- Brings the power lead of a servo motor out of its frame, sealed to IP65.
- Datum: the frame's flat top, midway between two M2 threads at y = ±8.25; x points to the rear.
- The cores turn down through a 7 × 7 window centred on x = 5.5. The frame ends at x = 11.5, and a separate casting follows.
- A 1 mm rubber gasket lies on the frame and must be squeezed to 0.8. The M2 threads open into the motor, so their screws take thread sealant.
- The 6.5 mm lead leaves forward through a rubber grommet: body 8.3 across and 2.3 long, for an 8 mm hole, with a 9.4 rim inside.
- Behind the grommet lie a crimped flange, 12.8 × 8, and a keeper plate, 20.4 wide and 10.4 high, standing on the frame. A 100 N pull ends at the front wall.
- A second lead, the encoder's, 6.5 mm thick, slants forward above the rear end: its middle passes x = 19 at 8 mm above the frame, and x = 11 at 15 mm.
- Room: y to ±14, height 16.
- Up to 95 °C, 325 V. 20,000 a year.

The block must insulate, seal and hold a pull, with a hollow inside for bending cores. One moulding in flame-retardant glass-filled PBT does it; a slide forms the grommet's hole.

It is 25.2 mm wide and 11.5 mm high. Side and front walls are 2.1 mm at the foot, so the room is 21 mm wide there and takes the keeper. The 8 mm hole sits 4.8 mm above the underside, and the wall round it carries the pull.

Each screw has a recess 6 mm wide, open to the side, with its floor at 1.8 mm, so short M2 screws do. Feet 0.8 mm high stand on the frame and stop the gasket's squeeze. The sealing wall ends 0.2 mm before the frame does, because a gasket across the joint to the next casting could leak.

The outside runs on to x = 13.5 and slopes down to about 6.5 mm to clear the other lead. A slot 1 mm wide and 4 mm high cores that thick tail.

The model, in CadQuery:

```python
"""Outlet block. Z = 0 is its underside, 0.8 above the frame's top; X and Y are the brief's."""

import math
import cadquery as cq

CORE_DRAFT = 3
DRAFT = 0.75
FLANGE_T = 6.5
FLANGE_STEP = 1
FRAME_Z, FRAME_L = FLANGE_T + FLANGE_STEP, 74
BRACKET_Z = FRAME_Z + FRAME_L
M2_CLEAR = 2.4
GASKET_GAP = 0.8
FOOT_R = 1.9
GROMMET_HOLE = 8
BLOCK_Z, BLOCK_FRONT, BLOCK_REAR, BLOCK_W, BLOCK_H, BLOCK_DRAFT = 70, 10.3, 13.5, 25.2, 11.5, 2
BLOCK_TAIL_X, BLOCK_TAIL_H = 6.3, 6.3
BLOCK_PITCH, RECESS_W, RECESS_FLOOR, RECESS_EDGE_R, OUTLET_H = 16.5, 6, 1.8, 0.3, 4.8
BLOCK_WALL, RECESS_WALL = 2.1, 1.3
SEAL_REAR = BRACKET_Z - BLOCK_Z - 0.2  # the gasket ends here, wholly on the frame; the block's tail overhangs the bracket
TAIL_SLOT_W, TAIL_SLOT_H = 1, 4

BLOCK_SCREWS = [(0, -BLOCK_PITCH / 2), (0, BLOCK_PITCH / 2)]


def block_outline(rear, inset=0.0):
    outline = cq.Sketch().rect(BLOCK_FRONT + rear - 2 * inset, BLOCK_W - 2 * inset).vertices().fillet(1)
    return cq.Workplane("XY", origin=((rear - BLOCK_FRONT) / 2, 0, 0)).placeSketch(outline)


def recesses(width, z=0.0):
    """Round each of the block's screws, a slot that opens to the side."""
    return (
        cq.Workplane("XY", origin=(0, 0, z))
        .pushPoints([(0, -BLOCK_PITCH), (0, BLOCK_PITCH)])
        .slot2D(BLOCK_PITCH + width, width, 90)
        .extrude(BLOCK_H, taper=-DRAFT)
    )


def block_tail(inset=0.0):
    """The wedge that slopes the block's rear, to clear the encoder lead."""
    fall = (BLOCK_H - BLOCK_TAIL_H) / (BLOCK_REAR - BLOCK_TAIL_X)
    top, far = BLOCK_H - inset * math.hypot(1, fall), BLOCK_REAR - BLOCK_TAIL_X + 1
    return (
        cq.Workplane("XZ")
        .polyline([
            (BLOCK_TAIL_X - far, top + fall * far),
            (BLOCK_TAIL_X + far, top - fall * far),
            (BLOCK_TAIL_X + far, top + fall * far),
        ])
        .close()
        .extrude(BLOCK_W, both=True)
    )


def block_room():
    """Where the power lead's cores turn down into the frame."""
    return (
        block_outline(SEAL_REAR, BLOCK_WALL)
        .extrude(BLOCK_H - BLOCK_WALL + 0.4, taper=DRAFT)
        .cut(recesses(RECESS_W + 2 * RECESS_WALL))
        .cut(block_tail(BLOCK_WALL))
    )


def tail_coring():
    """A slot between the sealing wall and the block's rear face."""
    slot = cq.Sketch().rect(TAIL_SLOT_W, BLOCK_W - 2 * BLOCK_WALL).vertices().fillet(0.3)
    return (
        cq.Workplane("XY", origin=(SEAL_REAR + TAIL_SLOT_W / 2, 0, 0))
        .placeSketch(slot)
        .extrude(TAIL_SLOT_H, taper=DRAFT)
    )


feet = (
    cq.Workplane("XY")
    .workplane(invert=True)
    .pushPoints(BLOCK_SCREWS)
    .circle(FOOT_R)
    .extrude(GASKET_GAP, taper=CORE_DRAFT)
)
outlet = (
    cq.Workplane("YZ", origin=(-BLOCK_FRONT, 0, OUTLET_H))
    .circle(GROMMET_HOLE / 2)
    .extrude(BLOCK_WALL + 0.5)
)

block = (
    block_outline(BLOCK_REAR)
    .extrude(BLOCK_H, taper=BLOCK_DRAFT)
    .cut(block_tail())
    .edges()
    .filter(lambda e: e.BoundingBox().zmin > BLOCK_TAIL_H - 1)
    .fillet(0.5)
)
block = (
    block.cut(recesses(RECESS_W, RECESS_FLOOR))
    .edges()
    .filter(lambda e: e.BoundingBox().zmax > BLOCK_H - 0.01 and abs(e.Center().x) < RECESS_W)
    .fillet(RECESS_EDGE_R)
)
block = (
    block.cut(block_room())
    .cut(tail_coring())
    .union(feet)
    .copyWorkplane(cq.Workplane("XY", origin=(0, 0, BLOCK_H)))
    .pushPoints(BLOCK_SCREWS)
    .hole(M2_CLEAR)
    .cut(outlet)
)

result = block
```
